Two air cylinders lift a vertical stem by 65 mm, and this crosspiece carries their pull to the stem's flange, in room air under a vacuum chamber. With the datum on the stem's axis at the flange's underside, the flange is 84 mm in diameter and 12 mm thick and may stand at any angle, a smaller actuator with a mounting flange of 72 x 24 mm hangs below it and must pass through from underneath, and the cylinder rods point down at y = ±65 mm, with shoulders at z = 7 and M10 studs 16 mm long. Each rod pulls upward with up to 970 N; the joint must not drop off when the stem is driven down, and the yearly need is 60.

The yoke lifts a round flange from below while leaving its middle open. At 60 a year it is milled from 6061 plate.

- **Seat:** a recess 84.4 mm wide and 7 mm deep takes the flange at any angle. Two M5 set screws from the sides keep it there on the way down.
- **Opening:** 76 mm, just over the 75.9 mm diagonal of the actuator's flange. It leaves a 4 mm ledge under the stem's flange.
- **Rods:** two M10 threads through the full 19 mm thickness take the whole studs.
- **Outline:** 96 mm wide at the middle, narrowing toward the rods, 156 mm long.
- **Strength:** at the middle the bending moment is 970 N x (65 - 25.5) mm = 38 Nm. The two side strips, weakened there by the set-screw holes, see about 85 MPa, under a third of the alloy's yield strength.

The model, in build123d:

```python
"""Pedestal yoke. The stem's flange stands in its recess, at whatever angle the stem has screwed home; two set screws keep it there."""

from build123d import *

ROD_THREAD = 10
ISO_CYLINDERS = [(0, 65), (0, -65)]
LIFTER_FLANGE_R, STEM_FLANGE_R, YOKE_R, YOKE_SCREW_Z, YOKE_Z = 38, 42, 48, 3, (-12, 7)  # the yoke's underside and top, from the stem's end
CUT = Mode.SUBTRACT
AXES = {"X": Vector(1, 0, 0), "Y": Vector(0, 1, 0), "Z": Vector(0, 0, 1)}


def across(axis, level):
    return {"X": Plane.YZ.offset(level), "Y": Plane.XZ.offset(-level), "Z": Plane.XY.offset(level)}[axis]


def outline(corners):
    """A sketch through corners (u, v) or (u, v, radius)."""
    with BuildSketch() as sketch:
        Polygon(*[c[:2] for c in corners], align=None)
        for radius in sorted({c[2] for c in corners if len(c) > 2 and c[2]}):
            spots = [Vector(c[:2]) for c in corners if c[2:] == (radius,)]
            fillet([v for v in sketch.vertices() if any((Vector(v) - s).length < 1e-4 for s in spots)], radius)
    return sketch.sketch


def prism(axis, shape, start, end, mode=Mode.ADD):
    sketch = outline(shape) if isinstance(shape, list) else shape
    extrude(across(axis, start) * sketch, amount=end - start, dir=AXES[axis], mode=mode)


def boss(axis, d, start, end, at=((0, 0),), mode=Mode.ADD):
    with Locations(*[across(axis, (start + end) / 2).location * Pos(u, v) for u, v in at]):
        Cylinder(d / 2, abs(end - start), mode=mode)


def bore(axis, d, start, end, at=((0, 0),)):
    boss(axis, d, start, end, at, CUT)


(low, high), end = YOKE_Z, ISO_CYLINDERS[0][1] + 13
side = [(14, -end, 8), (YOKE_R, -24, 20), (YOKE_R, 24, 20), (14, end, 8)]
with BuildPart() as part:
    prism("Z", side + [(-x, -y, r) for x, y, r in side], low, high)
    bore("Z", 2 * LIFTER_FLANGE_R, low, 0)
    bore("Z", 2 * STEM_FLANGE_R + 0.4, 0, high)
    bore("Z", ROD_THREAD, low, high, ISO_CYLINDERS)
    bore("X", 5, -YOKE_R, YOKE_R, [(0, YOKE_SCREW_Z)])

result = part.part
```
